Two batteries stand end to end across the deck of a barn robot, and something has to keep them from sliding fore and aft. Each is 330 mm long, 175 mm wide, 220 mm high and weighs 33 kg. There are 24 mm between them. A separate bar over their tops clamps them down.

Measured from the middle of the pair, two posts leave 97 mm toward the front, and the clamp's rods leave 354 mm to each side. On a ramp, under braking, the pair pushes with about 290 N. Two people lift the batteries out toward the rear when they are worn, so don't make them lift high. Once the batteries are in, only the gap between them can be reached from above. Damp air with ammonia. 400 a year.

The tray only has to stop 290 N of sliding, since the bar holds the batteries down. A folded channel of 2 mm S235 is enough: laser-cut, two bends, zinc-plated against the damp.

Its lips run along the front and the rear and stand 30 mm high, 28 mm above the tray's own floor, so 28 mm is all the batteries must be lifted. The ends stay open. Between the lips there are 181 mm for a 175 mm battery, 3 mm each side, which keeps the batteries off the 2 mm inside radius of the bends. Over the lips the channel is 185 mm wide, 92.5 mm from the middle, and clears the posts by 4.5 mm. At 692 mm long it passes the batteries by 4 mm at each end and stays between the clamp's rods.

Two 6.6 mm holes for M6 screws lie in the gap between the batteries, 50 mm either side of the middle, where the heads touch nothing.

CAD program (CadQuery, mm):

```python
"""Battery tray."""

import cadquery as cq

BATTERY = (330, 175, 220)
BATTERY_GAP = 24
PAN_T = 2
PAN_H = 30
PAN_SCREW = 50
CLEAR = {3: 3.4, 4: 4.5, 5: 5.5, 6: 6.6, 8: 9, 10: 11, 16: 18}

PAN_HALF = BATTERY[1] / 2 + 2 * PAN_T

length = BATTERY[0] + BATTERY_GAP / 2 + 4


def block(width, z0, radius):
    """Block from z0 up to the pan's rim, with its long bottom edges rounded."""
    return (
        cq.Workplane("XY", origin=(0, 0, z0))
        .box(width, 2 * length, PAN_H - z0, centered=(True, True, False))
        .edges("|Y and <Z")
        .fillet(radius)
    )


# bent to an inner radius of one thickness
tray = block(2 * PAN_HALF + PAN_T, 0, 2 * PAN_T).cut(
    block(2 * PAN_HALF - PAN_T, PAN_T, PAN_T)
)

screws = (
    cq.Workplane("XY")
    .pushPoints([(-PAN_SCREW, 0), (PAN_SCREW, 0)])
    .circle(CLEAR[6] / 2)
    .extrude(PAN_T)
)

result = tray.cut(screws)
```
